This is the catch in a ratchet hand brake lever. Datum: its pin's axis, x along the handle toward the grip, y up.

- Pin: 6.9 mm diameter. Two plates, 4.4 mm apart, enclose the part.
- Fixed sector: centred at (-38, -59.5), with tips at a radius of 59.7 mm and roots at 56.5 mm. The gaps open at 75°, and each locking face leans 20° from the radius. With the lever down, the nose lies on a gap's floor, on a line from the sector's centre at 43.6° to x.
- Release rod: a bent 4 mm wire, hooked in at (-1, 26). It pulls toward the grip with 17 N and pushes 8 mm the other way to release. The nose must be clear by about 5 mm.
- The handle tube's mouth is at x = 7, above y = 17.

Load: 850 N from a tooth to the pin. Greased, but open to rain. Yearly: 50,000.

The pawl works as a short strut between tooth and pin, and rubs over a tooth at each click. So it is C45, blanked from 4 mm plate and oil quenched and tempered to 46 HRC, then plated and baked. The thickness leaves 0.2 mm to each side plate.

The nose has flanks 69° apart, inside the gap's 75°, and its front lies flat on the locking face. Its tip is rounded to 0.7 mm.

The 7.1 mm hole rocks freely on the pin, which bears on it with 850 / (6.9 × 4) = 31 MPa. A hub of 8.5 mm radius leaves 5 mm of metal round it and passes 2.4 mm outside the tooth tips.

The rod acts 26 mm from the pin and the nose about 20 mm, so 4.5 mm of travel reaches the tips and 8 mm clears them by over 2 mm. The tail is 13 mm wide and stays 1.5 mm ahead of the tube. Its 4.8 mm hole lets the bent wire in.

The model, in FreeCAD:

```python
"""Pawl. About its pin. The nose lies on the floor of the first gap, and the tail stands before the tube's mouth.
A locking face pushes along a line that passes inside the pin, so the cable's pull draws the nose into the gap."""

import FreeCAD as App
import Part
from FreeCAD import Vector
from math import cos, degrees, hypot, radians, sin, tan

PLATE = 4  # pawl, sector and both side plates
ROOT_R = 56.5
LAST_TOOTH, TOOTH_PITCH, TOOTH_LEAN = 119, 5.6, 1.3  # degrees; the lean is from a locking face's root to its tip
TEETH = 13
HANDLE_TILT = 3.5
PAWL_X, PAWL_Y, PAWL_TAIL, PAWL_TAIL_R = 38, 59.5, 13, 5.5
PAWL_HOLE, PAWL_BOSS_R = 7.1, 8.5  # one of the side plates has the same hole
NOSE_R, NOSE_ANGLE, NOSE_LEAN, NOSE_FRONT, NOSE_BACK = 0.7, 69, 11.5, 4.5, 7  # its front lies flat on a locking face
HOOK_X, HOOK_Y, HOOK_HOLE = -1, 26, 4.8  # the rod's place from the pawl pin
FIRST_ROOT = LAST_TOOTH - TEETH * TOOTH_PITCH + TOOTH_LEAN


def polar(radius, angle, origin=(0, 0)):
    return origin[0] + radius * cos(radians(angle)), origin[1] + radius * sin(radians(angle))


def rounded(corners):
    """A closed outline from corners (x, y, radius)."""
    points = [Vector(x, y, 0) for x, y, _ in corners]
    arcs = []
    for i, (_, _, radius) in enumerate(corners):
        corner = points[i]
        back = (points[i - 1] - corner).normalize()
        ahead = (points[(i + 1) % len(points)] - corner).normalize()
        half_angle = back.getAngle(ahead) / 2
        length = radius / tan(half_angle)
        middle = (back + ahead).normalize() * (radius / sin(half_angle) - radius)
        arcs.append((corner + back * length, corner + middle, corner + ahead * length))
    edges = []
    for arc, following in zip(arcs, arcs[1:] + arcs[:1]):
        edges.append(Part.Arc(*arc).toShape())
        edges.append(Part.LineSegment(arc[2], following[0]).toShape())
    return Part.Wire(edges)


radial = FIRST_ROOT - HANDLE_TILT - degrees(NOSE_R / 2 / ROOT_R)
axis, half = radial + NOSE_LEAN, NOSE_ANGLE / 2
tip = polar(-NOSE_R / sin(radians(half)), axis, polar(ROOT_R + NOSE_R, radial, (-PAWL_X, -PAWL_Y)))
left, right, top = HOOK_X - PAWL_TAIL / 2, HOOK_X + PAWL_TAIL / 2, HOOK_Y + PAWL_TAIL / 2

outline = rounded([(*tip, NOSE_R), (*polar(NOSE_FRONT, axis - half, tip), 2), (right, 0, 20), (right, top, PAWL_TAIL_R), (left, top, PAWL_TAIL_R),
                   (left, -3, 1), (*polar(NOSE_BACK, axis + half, tip), 2)])
# the boss's seam is turned into the tail
boss = Part.makeCylinder(PAWL_BOSS_R, PLATE)
boss.rotate(Vector(0, 0, 0), Vector(0, 0, 1), 90)
pawl = Part.Face(outline).extrude(Vector(0, 0, PLATE)).fuse(boss).removeSplitter()
corner_edges = [
    e for e in pawl.Edges
    if abs(e.CenterOfMass.z - PLATE / 2) < 0.01
    and abs(hypot(e.CenterOfMass.x, e.CenterOfMass.y) - PAWL_BOSS_R) < 0.01
]
pawl = pawl.makeFillet(3, corner_edges)
pawl = pawl.cut(Part.makeCylinder(PAWL_HOLE / 2, PLATE))
pawl = pawl.cut(Part.makeCylinder(HOOK_HOLE / 2, PLATE, Vector(HOOK_X, HOOK_Y, 0)))

result = pawl
Part.show(result)
```
